A rolling factory station stands on four swivel casters. This part joins a front caster to the welded base, at the left and the right corner, which are mirror images.

Datum: the swivel axis, x and y in mm, for one corner.
- Above lie two steel box tubes that meet at the corner. One covers y -70 to -10, the other x 10 to 70. The part is welded to them and may stand out 5 mm past their outer faces.
- Below is the caster's plate, 100 x 85 x 4, with holes for M8 at 80 (x) by 60 (y).
- Four M8 cap screws, heads 13 across, must pass upward into the tubes at x 25 and 55, y -55 and -25, with a key behind them.
- The wheel touches the floor 30 mm from the swivel axis, in any direction, and carries up to 1.6 kN.
- 20 a year.

The swivel axis lies 10 mm outside both tubes, and the wheel adds another 30. So the pad works as a short cantilever: 1,600 N x 40 mm = 64 N·m. A 140 mm square of S235, 10 mm thick, has 2,333 mm³ of section modulus along the tube's edge, which gives 27 MPa.

The 10 mm also makes a full M8 thread, so the caster bolts need no nuts in a place that the tubes close off.

The outline and the four 15 mm access holes are laser-cut; the M8 holes are tapped in a jig while the plate is still flat and loose. The access holes leave 4.3 mm of steel beside the nearest thread.

Every hole goes straight through, so the same pad turned over fits the opposite corner. One part number covers all 20.

The part in build123d (millimetres):

```python
"""Front caster pad."""

from typing import NamedTuple
from build123d import *

Z = Vector(0, 0, 1)
STANDING = (Align.CENTER, Align.CENTER, Align.MIN)
PITCH = {3: 0.5, 4: 0.7, 5: 0.8, 6: 1, 8: 1.25, 10: 1.5, 16: 2}  # ISO 261 coarse
CLEARANCE = {4: 4.5, 5: 5.5, 6: 6.6, 8: 9, 10: 11}  # ISO 273 medium
COUNTERBORE = {4: (8, 4.5), 5: (10, 5.5), 6: (11, 6.5), 8: (15, 9)}  # DIN 974


class Bore(NamedTuple):
    """A hole that enters at a point. A tapped one has its major diameter over the length of its thread."""
    at: Vector
    along: Vector
    d: float
    depth: float
    kind: str = "plain"
    thread: float = 0
    pitch: float = 0
    seat: tuple = (0, 0)
    sink: float = 0


def plain(d, depth, spots, along=-Z, kind="plain"):
    return [Bore(Vector(p), along, d, depth, kind) for p in spots]


def clear(m, depth, spots, along=-Z, sunk=False, sink=0):
    return [Bore(Vector(p), along, CLEARANCE[m], depth, seat=COUNTERBORE[m] if sunk else (0, 0), sink=sink) for p in spots]


def tapped(m, length, spots, along=-Z, blind=False):
    d, pitch = m if isinstance(m, tuple) else (m, PITCH[m])
    return [Bore(Vector(p), along, d, length + 3 * pitch * blind, "tapped", length, pitch) for p in spots]


def grid(xs, ys, zs):
    """Every point that the given coordinates make."""
    xs, ys, zs = (v if isinstance(v, (tuple, list, range)) else (v,) for v in (xs, ys, zs))
    return [(x, y, z) for x in xs for y in ys for z in zs]


def pair(middle, pitch):
    return (middle - pitch / 2, middle + pitch / 2)


def facing(at, z_dir, x_dir=None):
    return Location(Plane(origin=at, x_dir=x_dir, z_dir=z_dir))


BASE_TOP = 265
DECK_T = 5
BEAM_H = 120
PAD, PAD_T = 140, 10
CASTER_H = BASE_TOP - DECK_T - BEAM_H - PAD_T
CASTER_PLATE = (100, 85, 4)
CASTER_PITCH = (80, 60)
CASTER_HOLES = clear(8, CASTER_PLATE[2], grid(pair(0, CASTER_PITCH[0]), pair(0, CASTER_PITCH[1]), CASTER_H - CASTER_PLATE[2]), Z)
PAD_HOLES = tapped(8, PAD_T, [(h.at.X, h.at.Y, PAD_T) for h in CASTER_HOLES])
HALF = 30
SLOT_PITCH = 30
ACCESS_D = 15  # key and screw pass through the pad into the tubes
PAD_ACCESS = plain(ACCESS_D, PAD_T, grid(pair(PAD / 2 - HALF, SLOT_PITCH), pair(HALF - PAD / 2, SLOT_PITCH), PAD_T))


def boss(at, along, d, length, mode=Mode.ADD):
    with Locations(facing(at, along)):
        Cylinder(d / 2, length, align=STANDING, mode=mode)


def outline(corners, radius=0):
    """A polygon; a corner may give its own radius as a third number."""
    turn = sum(a[0] * b[1] - a[1] * b[0] for a, b in zip(corners, [*corners[1:], corners[0]]))
    with BuildSketch() as shape:
        Polygon(*[c[:2] for c in (corners if turn > 0 else corners[::-1])], align=None)
        for corner in corners:
            if r := corner[2] if len(corner) > 2 else radius:
                fillet(shape.vertices().sort_by_distance((*corner[:2], 0))[0], r)
    return shape.sketch


def oblong(width, height, radius=0, at=(0, 0)):
    (x0, x1), (y0, y1) = pair(at[0], width), pair(at[1], height)
    return outline([(x0, y0), (x1, y0), (x1, y1), (x0, y1)], radius)


def drill(holes):
    for h in holes:
        if h.kind == "tapped":
            boss(h.at, h.along, h.d, h.thread, Mode.SUBTRACT)
        if h.depth > h.thread:
            boss(h.at, h.along, round(h.d - h.pitch, 1), h.depth, Mode.SUBTRACT)
        if h.seat[0]:
            boss(h.at, h.along, *h.seat, Mode.SUBTRACT)
        if h.sink:
            with Locations(facing(h.at, h.along)):
                Cone(h.sink / 2, h.d / 2, (h.sink - h.d) / 2, align=STANDING, mode=Mode.SUBTRACT)


def make_caster_pad():
    with BuildPart() as pad:
        extrude(oblong(PAD, PAD, 2), PAD_T)
        drill(PAD_HOLES)
    return pad.part


with BuildPart() as pad:
    add(make_caster_pad())
    drill(PAD_ACCESS)

result = pad.part
```
